Please design the shipping tray for a liquid cold plate of about 750 g. The plate's underside carries printed grease that nothing may touch.

Datum: centre of the plate's base, z = 0 at its top face. The base measures 113 x 92.4 mm, not counting a round ear of 6.5 mm radius about each fastener, and its greased underside is at z = -5. You may carry it only on its rim, whose underside is at z = -3.2: along the long sides where |x| > 12 and |y| > 41.2, and at the ends where |x| > 51.5 and |y| < 18.5. The inner corners of these areas are rounded to 6 mm. Six sprung fasteners, 13 mm across, stand at (0, ±42.3) and (±51.7, ±25), and their ends reach z = -7. The base's top edges are free to grip, except within 8 mm to either side of each fastener, where the top is cut 1.5 mm deep, and at the ends within |y| < 12.25, where it is cut 1.9 mm deep.

The tray must hold the plate upside down and pull off by hand, under 30 N, without tools. We need 20,000 a year.

A single formed skin is enough: 0.7 mm of PET, vacuum formed with 4° of draft. Ledges along the sides and at both ends carry the rim. Their backs slope 25° away from the greased face, which hangs 5.3 mm above the floor; the fasteners' ends clear it by 3.3 mm.

The two middle fasteners and their ears stand out past the base's long sides, so the side walls have 18 mm wide bays there. The end walls step in to meet the base.

Eight dimples reach 1 mm over the base's edge. Their upper flank, at 45°, leads the plate in, and the lower one, at 35°, lets it out again as the thin walls give. The estimated pull is 16 N, about twice the weight, still to be tested. The end dimples catch only the inner ends of the uncut edge. The dimples are undercuts, so they are pressed in with warm punches after forming.

The model, in build123d:

```python
"""Tray. Shipping tray of one formed skin: the base lies on its ledges, under eight snap dimples.

Here z = 0 is the underside of the tray's floor; the base's top face, the brief's datum, lies at z = DECK = 11.
"""

from math import cos, radians, tan
from build123d import *

TRAY_L, TRAY_W, TRAY_H, TRAY_R = 122, 96, 15, 3
TRAY_WALL = 0.7  # as formed
TRAY_DRAFT, TRAY_BLEND = 4, 1.1
TRAY_LEAN = tan(radians(TRAY_DRAFT))
BAY_W, BAY_Y = 18, 50.7  # bays round the middle nuts
WAIST_W, WAIST_X = 30, 58  # the end walls step in to the base
LEDGE_Z, LEDGE_R, LEDGE_BLEND = 7.1, 2.5, 1.8
SIDE_LEDGE_X, SIDE_LEDGE_Y, END_LEDGE_X = (15.5, 45.5), 40, 50.5
LEDGE_SLOPE = 25  # the ledges' backs slope away from the contact face
SIDE_DIMPLE_X, END_DIMPLE_Y = 37.3, 10
DIMPLE_L, DIMPLE_H, DIMPLE_Z, DIMPLE_CORNER = 7, 3.7, 12.6, 1.3  # its mouth
DIMPLE_R, CATCH_SLOPE, LEAD_SLOPE = 0.3, 35, 45  # its crest, and the angles of its lower and upper flank to the floor
CATCH, TRAY_PLAY = 1, 0.05  # the dimples' reach over the base, and their gap to its edge: about 16 N pull the tray off
BASE_L = 113
BASE_W = 92.4
RIM_T = 3.2
DECK = LEDGE_Z + TRAY_WALL + RIM_T
DRAFT = 1
TRAY_WALLS = [*[(turn, END_DIMPLE_Y, BASE_L / 2) for turn in (0, 180)],
              *[(turn, SIDE_DIMPLE_X, BASE_W / 2) for turn in (90, 270)]]


def drafted(faces, z0, z1, angle=DRAFT):
    """Prisms on these faces from z0 to z1, narrowing toward z1."""
    root = Plane((0, 0, z0), z_dir=(0, 0, z1 - z0))
    prisms = [Solid.extrude(Pos(0, 0, z0) * face, (0, 0, z1 - z0)) for face in faces]
    return [prism.draft(prism.faces().sort_by(Axis.Z)[1:-1], root, angle) for prism in prisms]


def ledge(width, back, front, inset):
    """The hollow under a ledge, open toward +x: so wide at its top, from its back at the floor to the wall over its front."""
    top, lean = LEDGE_Z + inset, tan(radians(LEDGE_SLOPE))
    back, front = back - inset / cos(radians(LEDGE_SLOPE)), front - inset
    with BuildPart() as hollow:
        with BuildSketch(Plane.XZ) as profile:
            Polygon((back - TRAY_H * lean, -TRAY_H), (TRAY_L, -TRAY_H), (TRAY_L, 2 * TRAY_H), (front + TRAY_H * TRAY_LEAN, 2 * TRAY_H),
                    (front - (TRAY_H - top) * TRAY_LEAN, top), (back + top * lean, top), align=None)
            inner, outer = profile.vertices().group_by(Axis.Y)[1].sort_by(Axis.X)
            fillet(inner, LEDGE_R + inset)
            fillet(outer, TRAY_BLEND - inset)
        extrude(amount=width / 2 + inset, both=True)
        draft(hollow.faces().filter_by(Axis.Y), Plane.XY.offset(top), TRAY_DRAFT)
        rim = [edge for face in hollow.faces().sort_by(Axis.Y)[::len(hollow.faces()) - 1] for edge in face.edges()]
        fillet([e for e in rim if abs(e.center().Z - TRAY_H / 2) < TRAY_H and e.center().X < TRAY_L - 1], LEDGE_BLEND + inset)
    return hollow.part


def dimple(inset):
    """The hollow of a dimple, placed from the top edge of the base; the wall lies toward +x."""
    skin, catch, lead = DIMPLE_R + TRAY_WALL, radians(CATCH_SLOPE), radians(LEAD_SLOPE)
    with BuildPart() as hollow:
        with BuildSketch(Plane.XZ):
            with Locations((skin - CATCH, (skin + TRAY_PLAY) / cos(catch) + (CATCH - skin) * tan(catch))):
                Polygon((0, 0), (TRAY_R, -TRAY_R * tan(catch)), (TRAY_R, TRAY_R * tan(lead)), align=None)
            offset(amount=DIMPLE_R + inset)
        extrude(amount=DIMPLE_L, both=True)
        with BuildSketch(Plane.YZ):
            with Locations((0, DIMPLE_Z - DECK)):
                RectangleRounded(DIMPLE_L + 2 * inset, DIMPLE_H + 2 * inset, DIMPLE_CORNER + inset)
        extrude(amount=TRAY_R, both=True, mode=Mode.INTERSECT)
    return hollow.part


def creases(part):
    """A solid's edges that are still sharp, but for those of its top face."""
    def sharp(edge):
        a, b = (face.normal_at(edge @ 0.5) for face in part.faces() if edge in face.edges())
        return a.dot(b) < 0.9
    return (part.edges() - part.faces().sort_by(Axis.Z)[-1].edges()).filter_by(sharp)


def tray_form(inset, walls=TRAY_WALLS):
    """The tray as a solid: its outside, or at inset TRAY_WALL the room in it; these walls have dimples."""
    side = ledge(SIDE_LEDGE_X[1] - SIDE_LEDGE_X[0], SIDE_LEDGE_Y, TRAY_W, inset)
    end = ledge(WAIST_W + 2 * (TRAY_H - LEDGE_Z - inset) * TRAY_LEAN, END_LEDGE_X, WAIST_X, inset)
    with BuildSketch() as plan:
        Rectangle(TRAY_L - 2 * inset, TRAY_W - 2 * inset)
        Rectangle(BAY_W - 2 * inset, 2 * (BAY_Y - inset))
    with BuildPart() as form:
        add(drafted(plan.faces(), TRAY_H, inset, TRAY_DRAFT))
        upright = form.edges().filter_by(lambda e: abs(e.tangent_at().Z) > 0.9)
        fillet([e for e in upright if abs(e.center().X) > BAY_W], TRAY_R - inset)
        fillet(form.edges().filter_by(lambda e: abs(e.center().X) < BAY_W and e.is_interior), TRAY_BLEND + inset)
        add([Rot(Z=turn) * end for turn in (0, 180)], mode=Mode.SUBTRACT)
        add([Rot(Z=turn) * Pos(0, s * sum(SIDE_LEDGE_X) / 2) * side for turn in (90, 270) for s in (-1, 1)], mode=Mode.SUBTRACT)
        fillet(creases(form.part), TRAY_BLEND - inset)
        for turn, along, edge in walls:
            add([Rot(Z=turn) * Pos(edge, s * along, DECK) * dimple(inset) for s in (-1, 1)], mode=Mode.SUBTRACT)
    return form.part


with BuildPart() as tray:
    add(tray_form(0))
    add(tray_form(TRAY_WALL), mode=Mode.SUBTRACT)

result = tray.part
```
